In a drone's camera mount the camera cradle tilts between a motor on one side and a free bearing on the other. This part carries the bearing's barrel from the end of a cross bar. Take the tilt axis as datum. The bar's end face is 25 mm high and spans 76 to 84 mm behind the axis, with two M3 threads at 80 mm, 8.5 mm above and below its middle, which is level with the axis. The barrel stands on the outer side: 26 mm across, a 15.5 mm spigot 1.5 mm long, and three M2.5 threads at 9.8 mm radius. A 6 mm pin from the cradle passes through to the bearing. The cradle's side swings 2 mm inside the plane of the bar's end, from 45° up to 125° down. Two things on it reach past that plane: a 3 mm stop pin by 6 mm, 19.7 mm from the axis, and a knob's rim by 2 mm, 38 mm from the axis. With the camera level, the pin stands 18 mm above the axis and 8 mm in front of it, and the knob, 16 mm across, stands upright straight above it. This part must let both pass within that range and stop the cradle beyond it. When the parachute opens, the bearing takes about 57 N. 60 a year.

With only 2 mm to the swinging cradle, nothing may stand out on the inner face. I mill a flat bar from 7075, 8 mm thick and 25 mm high, with a round eye of 28 mm, and sink the three barrel screws 3.5 mm into that face. The two screws into the cross bar come from outside, with their heads sunk 3 mm.

The barrel's spigot sits in a 15.5 mm recess 2 mm deep, which centres the bearing on the axis; the screws only clamp. An 8 mm hole lets the 6 mm pin through without touching. The stop pin passes 4 mm outside the eye. Tilted up, the cradle stops at 63°, where the knob's rim meets the bar's upper edge, before the pin would at 69°; tilted down, it stops at 201°, with the pin on the lower edge.

Strength is no issue: 57 N x 76 mm is 4.3 N m, and the pocketed bar has 742 mm³, so 6 MPa. The pocket in the inner face is 14 mm wide and 5 mm deep and leaves a 3 mm floor. The eye runs into the bar with 8 mm radii.

The part in build123d (millimetres):

```python
"""Idler arm, lying flat: z is the tilt axis and points outward, z = 0 is the outer face, and x points back to the cross bar."""

import math
from build123d import *

Z = Vector(0, 0, 1)
ORIGIN = (0, 0, 0)
CUT = Mode.SUBTRACT
BOTH = (1, -1)
CLEAR = {2: 2.4, 2.5: 2.9, 3: 3.4, 4: 4.5}
HEAD_ROOM = {2.5: 5, 3: 6}


def polar(r, degrees):
    return r * math.cos(math.radians(degrees)), r * math.sin(math.radians(degrees))


def ring_of(r, count, first=0):
    return [polar(r, first + 360 * k / count) for k in range(count)]


def level(points, z):
    return [(x, y, z) for x, y in points]


EYE_T = 8
BAR_W = 25
GROOVE_DEEP = 5
YOKE_Y = 76
IDLER_D = 26
YOKE_SCREWS, IDLER_SCREWS = [(YOKE_Y + EYE_T / 2, s * 8.5) for s in BOTH], ring_of(9.8, 3, 60)


def rods(points, way, d, length, mode=Mode.ADD):
    with Locations(*[Plane(p, z_dir=way).location for p in points]):
        Cylinder(d / 2, length, align=(Align.CENTER, Align.CENTER, Align.MIN), mode=mode)


def holes(points, way, d, depth):
    rods(points, way, d, depth, CUT)


def counterbored(points, way, d, depth, sunk):
    holes(points, way, CLEAR[d], depth)
    holes(points, way, HEAD_ROOM[d], sunk)


def slots(plane, ends, width, depth, mode=CUT):
    """Round-ended slots between pairs of centres, along the plane's normal."""
    with BuildSketch(plane) as sketch:
        for a, b in ends:
            with Locations(((a[0] + b[0]) / 2, (a[1] + b[1]) / 2)):
                SlotCenterToCenter(math.dist(a, b), width, rotation=math.degrees(math.atan2(b[1] - a[1], b[0] - a[0])))
    extrude(sketch.sketch, depth, dir=plane.z_dir, mode=mode)


def blend(sketch, near, r):
    """Rounds the sketch's corners that lie nearest to the given points."""
    for u, v in near:
        fillet(sketch.vertices().sort_by_distance((u, v, 0))[0], r)


def bar_with_eye(eye, length):
    """A gimbal arm's blank, from z = -EYE_T to 0: a round eye and a bar along x."""
    with BuildSketch(Plane.XY.offset(-EYE_T)) as shape:
        Circle(eye / 2)
        with Locations((length / 2, 0)):
            Rectangle(length, BAR_W)
        blend(shape, [(math.sqrt(eye**2 - BAR_W**2) / 2, s * BAR_W / 2) for s in BOTH], 8)
    extrude(shape.sketch, EYE_T)


IDLER_SPIGOT = 15.5

with BuildPart() as arm:
    bar_with_eye(IDLER_D + 2, YOKE_Y + EYE_T)
    counterbored(level(YOKE_SCREWS, 0), -Z, 3, EYE_T, 3)
    counterbored(level(IDLER_SCREWS, -EYE_T), Z, 2.5, EYE_T, 3.5)
    holes([ORIGIN], -Z, 8, EYE_T)
    holes([ORIGIN], -Z, IDLER_SPIGOT, 2)
    slots(Plane.XY.offset(-EYE_T), [((26, 0), (YOKE_Y - 12, 0))], 14, GROOVE_DEEP)

result = arm.part
```
